- Encloses an infrared scanner that hangs below the floor of a satellite's sealed bay.
- Datum: the floor's underside, with a 250 mm hole on the pot's axis.
- The scanner's bridge reaches 45 mm below the datum, and its spinning chopper disc 54 mm. Below the datum, all of it stays within 117 mm of the axis.
- A window plate closes the pot underneath and is cut to suit it. The window stands 8.5 mm above this plate's upper face and needs about 10 mm of air below the scanner.
- The window's seat, 244.2 mm across, is machined in the plate from above, after plate and pot are joined.
- The scanner looks out up to 50° to each side, so the window should be close to it.
- Nitrogen inside at up to 1.2 bar, vacuum outside.
- Yearly number: four.

A length of stock tube does this job: 273.05 mm outside with a 4.2 mm wall, sawn to 65 mm. Rolling a strip would add a seam to keep gas-tight and would come out less round.

The bore is 264.6 mm. That clears the floor's 250 mm hole and lets a cutter reach the 244.2 mm window seat through the pot.

The height adds up from the contents: 45 mm of scanner bridge, 8.5 mm of window and 11 mm of air. A longer pot would move the window away and cut off the ends of the sweep.

The chopper disc does not fit that sum. It reaches down 54.3 mm, which leaves 65 − 8.5 − 54.3 = 2.2 mm of air above the window, about 8 mm too little. The scanner's designer is therefore asked to set the chopper's motor 8 mm higher in the bridge, and √(25² − 8²) = 23.7 mm to the side of the detector instead of 25 mm, so that the two stay 25 mm apart. The disc then ends at 46.3 mm and has 10.2 mm of air, and the pot keeps its 65 mm. The tube is sawn only once the motor's new place is settled.

The wall bears the pressure. The hoop stress is 0.12 × 134 / 4.2 = 4 MPa, and the window plate pulls on the wall with 6.6 kN, or 2 MPa. Bending at the plate's weld is the largest stress: the window rests on the plate about 18.4 mm inside the middle of the wall, and the pull is 7.8 N per mm of wall, so it is at most 6 × 7.8 × 18.4 / 4.2² = 49 MPa. Welded 6061 yields at about 110 MPa. The wall is simply what the stock tube has. 6061-T6 can be welded to both plates.

The part in build123d (millimetres):

```python
"""Scanner pot, from the window plate at z = 0 up to the floor's underside, the datum, at z = 65."""

from build123d import *

Z = Vector(0, 0, 1)
CUT = Mode.SUBTRACT
POT_D = 273.05
POT_WALL = 4.2
POT_H = 65


def tube_section(d, wall=0.0, plane=Plane.XY):
    with BuildSketch(plane) as sketch:
        Circle(d / 2)
        if wall:
            Circle(d / 2 - wall, mode=CUT)
    return sketch.sketch


sketch = tube_section(POT_D, POT_WALL)
length = POT_H
mitres = None

with BuildPart() as part:
    extrude(sketch, length, dir=Z)
    if mitres:
        extrude(sketch, 2 * length, both=True)
        for z, angle, keep in ((0, mitres[0], Keep.TOP), (length, mitres[1], Keep.BOTTOM)):
            split(bisect_by=Plane(origin=Z * z, z_dir=Z.rotate(Axis.Y, -angle)), keep=keep)

result = part.part
```
